- Brings the light of a battery gauge's five lamps to the outside of the pack.
- Datum: the circuit board's face at the middle lamp; y outward, z up.
- Lamps: in a row, 4.1 mm apart. Parts on the board rise up to 1.5 mm.
- Case wall: 1 mm thick, with a 1.9 mm hole opposite each lamp, countersunk 0.4 mm deep outside. Its outer face is at y 6.5 in the middle and 5.9 at the end lamps, and leans outward by 9° toward the top.
- A push button's flange below reaches up to z -3.1 and moves inward.
- It is put in from inside before the board, and has to stay put when the board is out.
- No load but handling; 0 to 40 °C.
- One a pack, 20,000 packs a year.

Five separate rods would be fiddly to place, so one clear polycarbonate moulding carries them all on a bar. It parts at the bar, with rods drawn both ways. The rods have 1° of draft on both sides of the bar: without it the outer ones, up to 1.9 mm long, would drag in the mould.

The inner rods are 1.65 mm across at their tips. The outer ones taper from 1.64 mm at the bar to about 1.57 mm at the longest one's tip, which leaves about 0.14 to 0.16 mm all round in the holes. Outside they end 0.3 mm below the skin and follow its bow, so they are not scratched. Inside they stop 1.7 mm from the board, just clear of its parts.

The bar is 19.7 mm long, 3 mm high and 1.1 mm thick. It is bonded to the bowed wall across a gap of about 0.4 mm at its ends (0.2 mm at the lower corners, as the wall leans) and 1.2 mm in the middle, and its lower edge stays 1.6 mm above the button's flange.

The weak point is that the bar also leads some light sideways, so a dark lamp may glow faintly beside a lit one. That needs a look on first parts.

The model, in CadQuery:

```python
"""Light pipe, in the whole aircraft's axes: the brief's datum is at (0, 59, 27.6), with y outward and z up.
The hull is the aircraft's outer skin, which the pack's case wall is part of."""

from math import cos, radians, tan
import cadquery as cq

SEAM = 40.7
BELLY = 5.6
HULL_Y, HULL_END = 67.6, 60
HULL_LEAN = 9
BOARD_T = 1.0
PACK_BOARD_Y = 58
LAMP_Z, LAMP_PITCH, LAMP_D, LAMP_SINK, LAMPS = 27.6, 4.1, 1.9, 0.4, 5
PIPE_BAR = (62.2, 63.3)
SWITCH_H = 1.5


def slope(angle):
    return tan(radians(angle))


def hull_inset(z):
    return (SEAM - z) * slope(HULL_LEAN)


def along_y(x, z, y0, y1, d, draft):
    """A round post of diameter d at y0; it grows toward y1 by the draft."""
    high = y1 - y0
    return cq.Workplane(obj=cq.Solid.makeCone(
        d / 2, d / 2 + high * slope(draft), high, cq.Vector(x, y0, z), cq.Vector(0, 1, 0)))


def hull_end(inset=0.0):
    """The cone of the hull's bowed rear end, from the belly to the seam."""
    low, high = [HULL_END - hull_inset(z) - inset / cos(radians(HULL_LEAN)) for z in (BELLY, SEAM)]
    return cq.Workplane(obj=cq.Solid.makeCone(
        low, high, SEAM - BELLY, cq.Vector(0, HULL_Y - HULL_END, BELLY), cq.Vector(0, 0, 1)))


def lamps():
    return [(k - (LAMPS - 1) / 2) * LAMP_PITCH for k in range(LAMPS)]


SWITCH_TOP = PACK_BOARD_Y + BOARD_T + SWITCH_H


def make_light_pipe():
    """Five rods on a bar, from the gauge's lamps to the pack's rear face."""
    pipe = (
        cq.Workplane("XZ", origin=(0, PIPE_BAR[0], LAMP_Z))
        .rect(LAMPS * LAMP_PITCH - 0.8, 3)
        .extrude(PIPE_BAR[0] - PIPE_BAR[1])
        .edges("|Y")
        .fillet(0.8)
    )
    skin = hull_end(LAMP_SINK - 0.1)
    for x in lamps():
        pipe = pipe.union(along_y(x, LAMP_Z, 63, 68, LAMP_D - 0.25, -1).intersect(skin))
        pipe = pipe.union(along_y(x, LAMP_Z, SWITCH_TOP + 0.2, 62.5, LAMP_D - 0.25, 1))
    return pipe


result = make_light_pipe()
```
